- Lifts one corner of a 30.5 g toy quadcopter. It turns clockwise seen from above. Two of the four corners turn the other way, with a mirrored propeller of the same colour on the same size of shaft.
- Datum: motor axis, at the top of the motor can. A plain steel shaft, 0.8 mm in diameter, stands 4.5 mm above it. The can must not be rubbed.
- A guard ring surrounds it, with an inner radius of 21.3 mm at 0.6 mm above the datum, flaring to 22.4 mm at 5.5 mm. The ring flexes, so keep at least 1.5 mm from it.
- Two spokes and a strut run out to the ring under the blades. The spokes are the higher: their tops are level with the datum at 12 mm radius and 2 mm above it at the ring.
- Lift wanted: 7.6 g in hover near 20,000 rpm, and 12 g near 25,500 rpm, where the motor gives 0.57 mNm.
- The blades hit furniture and fingers. Users change propellers by pulling them off.
- 400,000 a year.

Blades that strike things should bend, so I mould them in polypropylene. Three blades reach 39 mm across, which keeps about 2 mm to the ring. They pass about 1.4 mm above the spokes.

The blade angle falls from about 34° at 7 mm radius to 12° at 18.5 mm, because the outer blade moves faster. The chord is widest, 6.5 mm, at 7 mm radius. The sections are cambered aerofoils. They thin from 0.9 mm at the root to 0.7 mm near the tip, about the least our presses fill reliably; thinner blades would lift better. The lift is an estimate to be tested.

At 25,500 rpm the tips move at 52 m/s. The pull at the root is about ½ x 900 x 52² = 1.2 MPa, which is small.

The bore is 0.77 mm for the 0.8 mm shaft. If creep leaves only 5 MPa of grip, it still holds 5 x π x 0.8 x 3.7 x 0.2 x 0.4 = 3.7 mNm. A shoulder 4 mm deep stops the shaft and keeps the hub 0.5 mm off the can.

Without a mark, nothing would tell this propeller from the mirrored one, which fits the same shaft. Swapped, it pushes its corner down and the quadcopter flips over. So each blade has a raised "A" on top at 8 mm radius, 2 mm high and 0.15 mm proud. The blade moves there at 0.4 of the tips' speed, so the letter costs little lift. I have asked the mirrored propeller's designer for a "B" of the same size. I have asked the frame's designer for the same letters on the outside of the guard rings, also 2 mm high and 0.15 mm proud, which is low enough to spring out of the mould: "A" at the front left and rear right corners and "B" at the other two, so that users see which goes where.

CAD program (CadQuery, mm):

```python
"""Propeller CW. The origin is on the motor axis at the hub's foot, 0.5 mm above the top of the motor can."""

import math
import cadquery as cq

SHAFT_OUT = 4.5
HUB_D, HUB_FOOT_D, HUB_KNEE, HUB_H, HUB_GAP = 5.5, 4.6, 1, 9.4, 0.5
HUB_BORE, HUB_BORE_DEPTH = 0.77, SHAFT_OUT - HUB_GAP  # press seat for the 0.8 mm shaft of a 615 motor; its shoulder keeps the hub off the can
HUB_CORE_D, HUB_CORE_DEPTH = 0.4, 6.2
BLADES = 3
BLADE_ROWS = [(1.8, 1.5, 5.8, -1.4, 2.3, 0.9), (4, 2.8, 5.8, -1.6, 2.0, 0.85), (7, 3.8, 5.5, -1.6, 1.9, 0.8), (10, 4.1, 5.0, -1.6, 2.1, 0.78), (13, 3.8, 4.3, -1.7, 2.3, 0.76),
              (16, 3.1, 3.8, -1.7, 2.5, 0.75), (18.5, 2.2, 3.5, -1.5, 2.7, 0.7), (19.5, 1.3, 3.3, -0.9, 2.9, 0.55)]
BLADE_CAMBER, TRAILING_EDGE = 0.05, 0.2
AEROFOIL = [(0.03, 0.55), (0.12, 0.9), (0.3, 1), (0.65, 0.93)]  # share of the chord from the nose, share of the thickness
LETTER_AT, LETTER_RISE = (8, -1.2), 0.18  # the rise is along the axis; square to the sloping blade it is 0.15 mm


def blade_point(row, hand, along, height=0.0):
    """The point at a share of the chord from the nose, and at a height over the cambered mean line."""
    r, lead_y, lead_z, trail_y, trail_z, _ = row
    lead, trail = cq.Vector(r, hand * lead_y, lead_z), cq.Vector(r, hand * trail_y, trail_z)
    chord = trail - lead
    camber = 4 * along * (1 - along) * BLADE_CAMBER * chord.Length
    return lead + chord * along + cq.Vector(0, 0, (camber + height) * chord.Length / abs(chord.y))


def blade_section(row, hand):
    """An aerofoil with a round nose and a thin trailing edge."""
    stations = [(along, share * row[5]) for along, share in AEROFOIL] + [(1, TRAILING_EDGE)]
    top, under = ([blade_point(row, hand, along, way * thick / 2) for along, thick in stations] for way in (1, -1))
    steps = [math.sqrt(along) for along, _ in stations]
    skin = cq.Edge.makeSpline([*top[::-1], blade_point(row, hand, 0), *under], parameters=[1 - s for s in steps[::-1]] + [1] + [1 + s for s in steps])
    return cq.Wire.assembleEdges([skin, cq.Edge.makeLine(under[-1], top[-1])])


def blade(hand):
    return cq.Workplane(obj=cq.Solid.makeLoft([blade_section(row, hand) for row in BLADE_ROWS]))


def add_around(body, part):
    """The body with the part repeated at every blade's place."""
    for i in range(BLADES):
        body = body.union(part.rotate((0, 0, 0), (0, 0, 1), i * 360 / BLADES))
    return body


def propeller(hand):
    r = HUB_D / 2
    cap_r = ((r - 0.1) ** 2 + r**2) / (2 * r)  # the round top is level at the axis
    cap_mid = (cap_r * math.sin(math.pi / 4), HUB_H - cap_r + cap_r * math.cos(math.pi / 4))
    hub = (
        cq.Workplane("XZ")
        .polyline([(0, HUB_H), (0, HUB_CORE_DEPTH), (HUB_CORE_D / 2, HUB_CORE_DEPTH), (HUB_CORE_D / 2, HUB_BORE_DEPTH), (HUB_BORE / 2, HUB_BORE_DEPTH), (HUB_BORE / 2, 0.3),
                   (HUB_BORE / 2 + 0.25, 0), (HUB_FOOT_D / 2, 0), (r, HUB_KNEE), (r - 0.1, HUB_H - r)])
        .threePointArc(cap_mid, (0, HUB_H))
        .close()
        .revolve(360, (0, 0, 0), (0, 1, 0))
    )
    return add_around(hub, blade(hand))


def letter_a():
    """The raised "A" on top of a clockwise blade, its head outward. Its sides run along the axis, so the mould opens freely."""
    return (
        cq.Workplane("XY")
        .center(*LETTER_AT)
        .polyline([(-1, -1), (1, -0.2), (1, 0.2), (-1, 1), (-1, 0.6), (-0.5, 0.4), (-0.5, -0.4), (-1, -0.6)])
        .close()
        .polyline([(-0.15, -0.26), (0.5, 0), (-0.15, 0.26)])
        .close()
        .extrude(HUB_H)
        .intersect(blade(-1).translate((0, 0, LETTER_RISE)))
    )


def make_propeller_cw():
    """The clockwise propeller, with its letter on every blade, which also keeps it in balance."""
    return add_around(propeller(-1), letter_a())


result = make_propeller_cw()
```
